A lubricator draws oil by the pressure drop along a 10 mm air bore; this part must nearly shut the bore at 50 L/min, give way at 500 L/min and spring back, and seal the air and oil passages below. With x along the flow and y to the rear from the bowl's axis, in mm, the bore's axis is 11.5 above the body's ceiling, from which an opening 7.6 × 10.7 at (-4, 0) rises into the bore, narrowing 1.5° a side; a plate 1.2 below the ceiling clamps the part, with collars of 5.4 at (2.5, -7.6) and (-10.2, 8.2), an oil hole of 4.1 at (-3, 9.7) that feeds one of 2.5 at (-4.5, 9.7), and a valve of 6 at (-13, -4) to clear. It works in oily air at 5 to 60 °C and 1.0 MPa, 100,000 a year.

Nitrile rubber bends, springs back and withstands mineral oil. Flap and gasket are one compression moulding, so the clamped gasket also anchors the flap.

The flap is 9.8 mm across, which leaves 0.1 mm around the upper half of the bore. Its lower half is square, because the opening is wider there than the round bore and a round flap would leave the corners open. It thins from 1.4 mm at the root to 1.0 mm at the top. It stands near the upstream end of the opening, which leaves about 5 mm of widened passage behind it to bend into.

The foot fills the opening up to the bore's floor. Around it, and around the oil holes, run beads about 0.9 mm wide and 1.55 mm high. The 1.2 mm gap squeezes them by 0.35 mm, or 23%. The rest of the gasket is 1.1 mm thick and stays loose, so two small screws can close the joint.

CAD program (build123d, mm):

```python
"""Flap. Shuts the bore until the flow bends it over. Its foot fills the trough and spreads into the under-plate's gasket,
of which only two narrow beads are squeezed. Heights count from the ports' axis, 13 mm above the body's ceiling"""

from math import radians, tan
from build123d import *

DRAFT = 2  # degrees, the default of slope(); this part doesn't use it
SUB = Mode.SUBTRACT
CEILING_Z = -13
DOME_X = -4.5
BORE_D = 10
BORE_Z = -1.5
FLAP_X = -6
FLAP_T = 1.4
TROUGH_X = -4
TROUGH = (7.6, 10.7)
RISER_Y = 9.7
GASKET_GAP = 1.2
UNDER_Z, UNDER_COLLAR = CEILING_Z - GASKET_GAP, 5.4
CHECK_X = -3
UNDER_SCREWS = [(2.5, -7.6), (-10.2, 8.2)]
UNDER_PLAN = [(-9.7, -8.2, 3), (0, -12.5, 4), (6.6, -12.5, 4), (6.6, -3, 4), (1.5, 14.3, 4), (-9.5, 14.3, 4), (-15, 9.5, 4.5),
              (-15, 3.5, 3), (-9.7, 0.3, 1.5)]


def slope(height, degrees=DRAFT):
    return height * tan(radians(degrees))


def outline(points, plane=Plane.XY):
    """A face through corners (u, v), or (u, v, radius) where they are rounded."""
    with BuildSketch(plane) as sketch:
        Polygon(*[p[:2] for p in points], align=None)
        for u, v, radius in (p for p in points if len(p) == 3):
            fillet(sketch.vertices().sort_by_distance((u, v, 0))[0], radius)
    return sketch.sketch


def mirrored(half):
    """The corners of a shape that is symmetric about its v axis."""
    return [*half, *[(-u, *rest) for u, *rest in reversed(half) if u]]


def turned(*profile, at=(0, 0, 0), along=(0, 0, 1), mode=Mode.ADD):
    """Revolves corners (radius, height) into the piece that is being built."""
    plane = Plane(at, z_dir=along)
    revolve(outline(profile, Plane(at, plane.x_dir, -plane.y_dir)), Axis(at, along), mode=mode)


def hole(at, along, *steps, draft=0):
    """A stepped hole: (diameter, depth) for each step. Cored holes narrow by their draft."""
    profile, start = [(0, 0)], 0
    for d, depth in steps:
        profile += [(d / 2, start), (d / 2 - slope(depth - start, draft), depth)]
        start = depth
    turned(*profile, (0, start), at=at, along=along, mode=SUB)


UP = (0, 0, 1)


def trough(top, mode):
    """The room under the bore that the flap stands in, from the ceiling up"""
    with BuildSketch(Plane((TROUGH_X, 0, CEILING_Z))) as plan:
        RectangleRounded(*TROUGH, 1)
    extrude(plan.sketch, top - CEILING_Z, taper=1.5, mode=mode)


r, floor, oil_way = BORE_D / 2 - 0.1, BORE_Z - BORE_D / 2, ((DOME_X + CHECK_X) / 2, RISER_Y)
with BuildPart() as part:
    with BuildSketch(Plane((FLAP_X, 0, BORE_Z), (0, 1, 0), (1, 0, 0))):
        Circle(r)
        Rectangle(2 * r, BORE_D / 2, align=(Align.CENTER, Align.MAX))
    extrude(amount=FLAP_T, both=True)
    side = [(FLAP_X + x, z) for x, z in mirrored([(FLAP_T / 2, floor), (FLAP_T / 2 - 0.2, floor + BORE_D)])]
    extrude(outline(side, Plane.XZ), BORE_D, both=True, mode=Mode.INTERSECT)
    trough(floor, Mode.ADD)
    with BuildSketch(Plane.XY.offset(UNDER_Z)):  # beads
        with Locations((TROUGH_X, 0)):
            RectangleRounded(TROUGH[0] + 1.8, TROUGH[1] + 1.8, 1.9)
        with Locations(oil_way):
            Circle(3.65)
    extrude(amount=GASKET_GAP + 0.35)
    extrude(outline(UNDER_PLAN, Plane.XY.offset(UNDER_Z)), GASKET_GAP - 0.1)
    for d, at in [(5.6, oil_way), *[(UNDER_COLLAR + 0.2, at) for at in UNDER_SCREWS]]:
        hole((*at, UNDER_Z), UP, (d, 2 * GASKET_GAP))

result = part.part
```
